Two LED boards form the eyes of a robot's face, behind a tinted visor. One carrier holds both, so that they can be joined on the bench and put into the head together. 150 a year.

Datum: centre of the face; x sideways, y up, in mm.
- Boards: 64 wide and 76 high, centred at x = ±48, y = −3, each with M3 fixing holes on 54 x 67. Their backs stand 8 ahead of the carrier's front.
- On each board's back, cable sockets sit 33 above and below its centre, with plugs that point to the rear.
- Support: a post 56 wide behind the carrier, with M4 threads at (0, −21) and (0, −35).
- Everything enters through the visor's window: 238 wide, 131 high in the middle, and at x = ±84 only from y = −46 to 42.
- It carries the boards' weight only, and must not shine through the visor.

The boards weigh little, so the plate is sized by its holes and by the window. I cut it from 2 mm 5052-H32, 163 by 80 mm with 6 mm corners. That puts its edges 6.5 mm outside the centres of the outermost board fixings. Its corners, at x = 81.5 and y = 37 and −43, still pass the window, which narrows to −46 and 42 near there.

The plugs point to the rear, straight at the plate. A notch 24 mm wide and 15.5 mm deep over each of the four sockets lets them through, so a board can be unplugged without taking it off.

Eight holes of 4.2 mm are drilled for pressed-in standoffs, 10 mm long. From the plate's back they put the boards 8 mm ahead of its front. Two 4.5 mm holes on the centre line take the M4 screws, which a driver reaches from the front between the eyes. Black paint keeps the metal from showing through the visor.

CAD program (CadQuery, mm):

```python
"""Eye plate."""

import cadquery as cq

SIDES = (1, -1)  # left, right
CLEAR = {3: 3.4, 4: 4.5, 5: 5.5, 6: 6.6, 8: 9}  # clearance drills
EYE_X = 48
EYE_Y = -3
EYE_HOLES = (54, 67)
EYE_PLATE_SCREWS = (-21, -35)
BRACKET_T = 2
STANDOFF_D = 4.2


def grid(size, x=0, y=0):
    return [(x + a * size[0] / 2, y + b * size[1] / 2) for a in SIDES for b in SIDES]


EYE_POSTS = [p for s in SIDES for p in grid(EYE_HOLES, s * EYE_X, EYE_Y)]

# room for the plugs
plugs = (
    cq.Workplane("XY")
    .pushPoints([(s * EYE_X, EYE_Y + k * (EYE_HOLES[1] / 2 + 4)) for s in SIDES for k in SIDES])
    .rect(24, 26)
    .extrude(BRACKET_T)
    .edges("|Z")
    .fillet(3)
)

plate = (
    cq.Workplane("XY", origin=(0, EYE_Y, 0))
    .box(2 * EYE_X + EYE_HOLES[0] + 13, EYE_HOLES[1] + 13, BRACKET_T, centered=(True, True, False))
    .edges("|Z")
    .fillet(6)
    .cut(plugs)
    .faces(">Z")
    .workplane(origin=(0, 0, 0))
    .pushPoints(EYE_POSTS)
    .hole(STANDOFF_D)
    .faces(">Z")
    .workplane(origin=(0, 0, 0))
    .pushPoints([(0, y) for y in EYE_PLATE_SCREWS])
    .hole(CLEAR[4])
)

result = plate
```
